Job: one layer of the iron that carries a servo motor's changing field (200 Hz), and at the same time one layer of the motor's outer wall.

Interfaces, from the shaft axis:
- Rotor: 113 mm across, eight poles, 1 mm running gap, about 0.9 T in the gap.
- Twelve coils, each round its own tooth, wound in place through the slot's mouth by a 2.4 mm needle.
- End rings: a cross 191 mm over its arms, 130 mm wide, corners R6 and R8; the sides must be flush.
- M8 tie bolts at (85.5, 53), repeated every 90°.
- A 5 mm pin at (89, 38).
- The tip of an M4 screw at (−52, −82).

The pile is 74 mm high and must stay level although strip is slightly wedge-shaped. 888,000 layers a year.

At 888,000 a year this is work for a progressive die. M400-50A in 0.5 mm keeps eddy losses down at 200 Hz, and 148 sheets make the 74 mm.

The bore is 115 mm. Each tooth gathers the field of a 30.1 mm pitch: 0.9 × 30.1/18 = 1.5 T in its 18 mm width, below hard saturation. The flux then splits both ways behind the slots, where 12 mm or more of iron in all runs at about 1.1 T. Slots reach out to 83 mm, and their 4 mm mouths let the needle in.

Bolt holes of 9 mm and pin holes of 6.5 mm lie in the arms, outside the main flux. A 14 mm hole in each arm's free corner saves weight, and one of them gives the screw tip room. Each leaves 7 mm of iron towards the nearest slot and 6 mm outside. The 7 mm alone would have to carry 1.9 T, so part of the flux goes round the hole, and the 13 mm together average about 1.0 T. All holes repeat every 90°, so each quarter of the pile can be turned to cancel the strip's wedge.

The model, in CadQuery:

```python
"""Stator lamination."""

from math import cos, radians, sin
import cadquery as cq

BODY_HALF, ARM_HALF, ARM_R, NOTCH_R = 95.5, 65, 6, 8
TIE_BOLT_AT = (85.5, 53)
TIE_HOLE_D = 9
DOWEL_AT = (89, 38)
STACKING_HOLE_D = 6.5
SHEET = 0.5
BORE_D, SLOTS, TOOTH_W = 115, 12, 18
SLOT_PITCH = 360 / SLOTS
SLOT_MOUTH, SLOT_SHOULDER, SLOT_BACK, SLOT_R = 4, 60.2, 83, 1  # the needle, 2.4 wide, has a lane of 2.9 between two full coils
LIGHTENING_AT, LIGHTENING_D = (52, 82), 14  # in each arm's free corner


def polar(r, angle):
    return r * cos(radians(angle)), r * sin(radians(angle))


def turned(point, angle):
    x, y = point
    c, s = polar(1, angle)
    return x * c - y * s, x * s + y * c


def four(*points):
    """These points in each of the four arms."""
    return [turned(p, 90 * k) for k in range(4) for p in points]


TIE_BOLTS = four(TIE_BOLT_AT)


def slot_side():
    """The two corners of one flank of the slot on +X."""
    c, s = polar(1, SLOT_PITCH / 2)
    return [(x, (x * s - TOOTH_W / 2) / c) for x in (SLOT_SHOULDER, SLOT_BACK)]


def both_sides(corners):
    return [(x, -y) for x, y in corners] + corners[::-1]


def slot_corners():
    return both_sides([(BORE_D / 2 - 1, SLOT_MOUTH / 2), (SLOT_SHOULDER, SLOT_MOUTH / 2), *slot_side()])


def arms(length_x, length_y):
    """Two opposite arms, rounded at their ends."""
    return (
        cq.Workplane("XY")
        .box(length_x, length_y, SHEET, centered=(True, True, False))
        .edges("|Z")
        .fillet(ARM_R)
    )


# the slot on +X: first the lips of its mouth, then the corners of its flanks
slot = (
    cq.Workplane("XY")
    .polyline(slot_corners())
    .close()
    .extrude(SHEET)
    .edges("|Z")
    .filter(lambda e: e.Center().x > BORE_D / 2 and abs(e.Center().y) < SLOT_MOUTH)
    .fillet(0.3)
    .edges("|Z")
    .filter(lambda e: abs(e.Center().y) > SLOT_MOUTH)
    .fillet(SLOT_R)
)
slots = cq.Workplane("XY").polarArray(0, 0, 360, SLOTS).eachpoint(slot)

cross = (
    arms(2 * BODY_HALF, 2 * ARM_HALF)
    .union(arms(2 * ARM_HALF, 2 * BODY_HALF))
    .edges("|Z")
    .filter(lambda e: max(abs(e.Center().x), abs(e.Center().y)) < ARM_HALF + 1)
    .fillet(NOTCH_R)
)
bore = cq.Workplane("XY").circle(BORE_D / 2).extrude(SHEET)
holes = (
    cq.Workplane("XY")
    .pushPoints(TIE_BOLTS)
    .circle(TIE_HOLE_D / 2)
    .extrude(SHEET)
    .pushPoints(four(DOWEL_AT))
    .circle(STACKING_HOLE_D / 2)
    .extrude(SHEET)
    .pushPoints(four(LIGHTENING_AT))
    .circle(LIGHTENING_D / 2)
    .extrude(SHEET)
)

result = cross.cut(bore).cut(slots).cut(holes)
```
